- Holds a ball and spring that click a control into its notches: four gearbox shift rods and one traverse control. Five per machine, 200 a year.
- All distances run outward from the shift rod's axis. The rod's surface lies at 9, and so does that of the traverse control's disc.
- Ball: 8 mm, its centre at 11.66 in the notch and at 13 when it rides out.
- Spring: 7.8 outside, 23.5 free, 7 N/mm. It meets the ball at 14.5 and must press with about 35 N at rest.
- Gearbox wall: from 19 to 30, tapped M14 × 1.5, with a 22 mm spot face at 30. The traverse box has the same thread and seat.
- Neighbouring housings stand 25 apart.
- Two sit in the gearbox floor, under oil, which must not leak through them.

The spring sets the depth. For 35 N at 7 N/mm it must be squeezed by 5 mm, to 18.5, so the bore ends at 14.5 + 18.5 = 33 from the rod's axis. It is blind, with 3 mm of steel behind it, so no oil passes through the housing.

The nose reaches to 9.5, half a millimetre off the rod. The ball's centre is then 2 mm inside the 8.1 mm bore, which takes the side push when the rod moves. At 12 mm across, the nose passes through the tapped hole.

The M14 × 1.5 thread grips 8 mm of the wall. Behind it, a neck of 11.8 lies below the thread's root, so the head can bed on its seat. Neither the thread nor the bare seat holds oil, so screwed in dry, the two housings in the gearbox floor would weep round the outside. Their threads are therefore degreased and coated with an oil-proof thread sealant, which cures before the gearbox is filled. It adds nothing under the head, so the spring keeps its 5 mm of squeeze. A housing that is taken out is cleaned and coated afresh.

The housing is turned from 17 mm hexagon bar in C45, so the spanner flats come with the stock. Its corners measure 19.6, inside the 22 mm spot face and clear of the next housing.

The model, in CadQuery:

```python
"""Detent housing. The origin is on the shift rod's axis."""

import math
import cadquery as cq

SHIFT_ROD_D = 18
DETENT_BALL = 8
DETENT_SEAT = 30
DETENT_FLOOR = 33

start = SHIFT_ROD_D / 2 + 0.5

# Stepped shank, chamfered at its lower end
# In the gearbox floor, its M14 x 1.5 thread is coated with oil-proof sealant
housing = (
    cq.Workplane("XY", origin=(0, 0, start))
    .circle(12 / 2)
    .extrude(18 - start)
    .faces("<Z")
    .chamfer(0.5)
    .faces(">Z")
    .workplane()
    .circle(14 / 2)
    .extrude(DETENT_SEAT - 3 - 18)
    .faces(">Z")
    .workplane()
    .circle(11.8 / 2)
    .extrude(3)
)

# Hexagon head, 17 across flats
head = (
    cq.Workplane("XY", origin=(0, 0, DETENT_SEAT))
    .polygon(6, 17 / math.cos(math.radians(30)))
    .extrude(6)
)

# Blind bore for the detent ball
bore = cq.Workplane("XY").circle((DETENT_BALL + 0.1) / 2).extrude(DETENT_FLOOR)

result = housing.union(head).cut(bore)
```
